Test tubes of different lengths have to stand at different heights in a vacuum manifold's rack. Two loose plates, one carrying the tubes and one guiding them, each rest on three of these parts, one on each of three posts. The user moves them from groove to groove by hand, without tools and with no more than about 20 N.

The posts are 10 mm across. Their grooves are 2.2 mm wide with a root of 7.5 mm. The plates have 10.5 mm holes for the posts. The nearest tube is 15 mm across, its axis 17 mm from the post's.

The worst load is 24 filled tubes at about 25 g and a 300 g plate, 9 N in all. The two end posts carry nearly all of it, so allow 4.5 N for each part.

Expect splashes of water, alcohols, acetonitrile, ethyl acetate, hexane and dichloromethane, 5 to 40 °C and daily washing. Each manifold takes six: 3,000 a year.

A flat C that snaps sideways into the groove needs no tool and no second piece. I mould it in PP, which springs open repeatedly and bears splashes of these solvents. At one thickness, with nothing undercut, it needs only a simple two-plate mould. The gate is at the back, away from the lips that grip.

- **Thickness 2 mm:** 0.2 mm of play in the groove.
- **Bore 7.6 mm:** 0.1 mm over the root, so the arms relax once home.
- **Throat 6.7 mm:** the arms must spread 0.8 mm to pass the root, which holds the clip on. The push is still to be tested against 20 N.
- **Mouth:** flares to about 8.8 mm at the rim, so it finds the 7.5 mm root by itself.
- **Outside 16 mm:** gives the plate a ledge 2.75 mm wide around its 10.5 mm hole, and still clears the nearest tube by 1.5 mm.

CAD program (FreeCAD, mm):

```python
"""Clip. Its mouth opens toward +y."""

import FreeCAD as App
import Part
from FreeCAD import Vector

GROOVE_D = 7.5
CLIP_D, CLIP_T = 16, 2
CLIP_PLAY, CLIP_CATCH, CLIP_THROAT_L, CLIP_FLARE = 0.1, 0.4, 2.5, 9.5

throat, r = GROOVE_D / 2 - CLIP_CATCH, CLIP_D / 2

ring = Part.makeCylinder(r, CLIP_T).cut(Part.makeCylinder((GROOVE_D + CLIP_PLAY) / 2, CLIP_T))
# the seams of the round faces go to +y, where the mouth removes them
ring.rotate(Vector(0, 0, 0), Vector(0, 0, 1), 90)

# the mouth runs 1 mm past the rim
points = [
    (throat, 0), (throat, CLIP_THROAT_L), (CLIP_FLARE / 2, r), (CLIP_FLARE / 2, r + 1),
    (-CLIP_FLARE / 2, r + 1), (-CLIP_FLARE / 2, r), (-throat, CLIP_THROAT_L), (-throat, 0),
    (throat, 0),
]
mouth = Part.Face(Part.makePolygon([Vector(x, y, 0) for x, y in points])).extrude(Vector(0, 0, CLIP_T))
clip = ring.cut(mouth)

result = clip
Part.show(result)
```
